- Ties two port blocks together across a toy locomotive, and leads steam from the middle to both.
- Datum: the engine's middle plane, on the line between the two inlets.
- The blocks' inner faces are 15 mm to each side. Each has a socket on this line, 3.1 mm wide and 2.5 mm deep, that leads to a 1.3 mm port.
- An exhaust hole, 1.3 mm wide, opens in each inner face 3.0 mm below the line and must stay clear.
- A hollow M5 bolt passes fore and aft through the middle. Its waist is 4.3 mm across, from 1.5 to 6.5 mm under the head, with the steam hole at 4 mm. A fibre washer, 7.5 mm outside and 1 mm thick, seals on each side.
- Steam at up to 1.8 bar and 130 °C; test pressure 4 bar.
- 300 a year.

Tie and steam pipe are one piece here, which saves two pipes and their joints. It is C360 brass, turned at both ends from flat bar and brazed into the blocks.

The middle stays a block, 10 mm across the engine, 8 high and 6 thick. Its faces are large enough for the 7.5 mm washers, and with one washer under the head its centre lies 1 + 3 = 4 mm along the bolt, level with the steam hole. The cross hole is 5.5 mm, so steam can flow round the 4.3 mm waist to both sides.

The arms are 4 mm thick and pass 0.4 mm above the exhaust holes. Their shoulders space the blocks 30 mm apart. The 3 mm spigots enter the sockets by 2.2 mm.

A 1.6 mm bore runs right through; its 2.0 mm² is more than the port's 1.3. At 34.4 mm it is long for so thin a drill, so it is drilled from each end.

The part in CadQuery (millimetres):

```python
"""Strut. It ties the port blocks together, and leads the steam from the hollow bolt to both inlets.

Z runs across the engine, X fore and aft, and Y points up.
"""

import cadquery as cq

TENON_Y = 15
STRUT_W, STRUT_H, STRUT_BLOCK, STRUT_D, STRUT_SPIGOT, STRUT_SUNK, STRUT_BORE = 6, 8, 10, 4, 3, 2.2, 1.6
BANJO_HOLE = 5.5

end = TENON_Y + STRUT_SUNK
result = (
    cq.Workplane("XY")
    .box(STRUT_W, STRUT_H, STRUT_BLOCK)
    .circle(STRUT_D / 2)
    .extrude(TENON_Y, both=True)
    .circle(STRUT_SPIGOT / 2)
    .extrude(end, both=True)
    .faces(">Z")
    .workplane(centerOption="CenterOfBoundBox")
    .hole(STRUT_BORE)
    .faces(">X")
    .workplane(centerOption="CenterOfBoundBox")
    .hole(BANJO_HOLE)
)
```
